- Purpose: a fixed point inside a vacuum pump's casing, which carries a cold cap on arms that rise from it, and through which the cap is cooled.
- Measure radii from the pump's axis and depths from its valve face.
- Casing: 1.5 mm stainless steel, 101.5 mm inside radius, cooled by a 6 mm copper water tube brazed round its outside. In line with the bolt the tube lies at 102 mm depth, and its next turns are at least 17 mm away. The casing is straight from 94 to 132 mm depth, with a weld seam at 113 mm.
- Cap: two upright flat arms, 6.3 mm apart, closed by an M5 bolt at 84 mm radius and 102 mm depth. The fitter levels the cap by hand at this bolt.
- Everything within 75 mm radius stays free, because jet parts 145 mm wide are lowered past.
- Load: up to 16 W of heat, and an estimated 10 N upward at the pump's axis.
- High vacuum and oil vapour; 300 a year.

The bar is a short heat bridge, so I cut it from 6 mm copper plate by laser and braze its end to the wall. It needs no bend and no machining beyond one drilled hole.

Six millimetres lets the arms slip over with 0.3 mm of play. The bar is 15 mm high, from 94.5 to 109.5 mm depth, so its flat end lies on the straight part of the casing and stays clear of the seam. That end gives 90 mm² of contact, but the heat leaves through the strip of wall under the water tube's braze, which I take as 4 mm high. With some spread in the wall, that makes about 5.3 × 7.3 mm, or 39 mm². The stainless wall there costs about 38 K at full heat (16 W × 0.0015 m / (16 W/mK × 39 mm²)), so a thinner bar would warm the cap noticeably, while a higher one would hardly cool it.

It is 25 mm long. The inner end stops at 76.3 mm radius, outside the path of the jet parts; the outer end leaves 0.15 mm for the braze.

The hole is 6.4 mm for an M5 bolt. The 0.7 mm all round lets the fitter shift the cap while levelling it.

The part in build123d (millimetres):

```python
"""Wall bar. The origin is the centre of the bolt hole, at mid-thickness; x points out to the casing and y up."""

from build123d import *

CLEAR = {3: 3.4, 4: 4.5, 5: 5.5, 6: 6.4, 10: 11}  # clearance holes
BULGE_R = 101.5
BRAZE_GAP = 0.15
BAR_T = 6
BAR_H = 15
BAR_L = 25
BAR_BOLT_R = 84

with BuildPart() as bar:
    with BuildSketch():
        with Locations((BULGE_R - BRAZE_GAP - BAR_L / 2 - BAR_BOLT_R, 0)):
            Rectangle(BAR_L, BAR_H)
        Circle(CLEAR[6] / 2, mode=Mode.SUBTRACT)  # wide for its M5 bolt, so that the cap can be levelled
    extrude(amount=BAR_T / 2, both=True)

result = bar.part
```
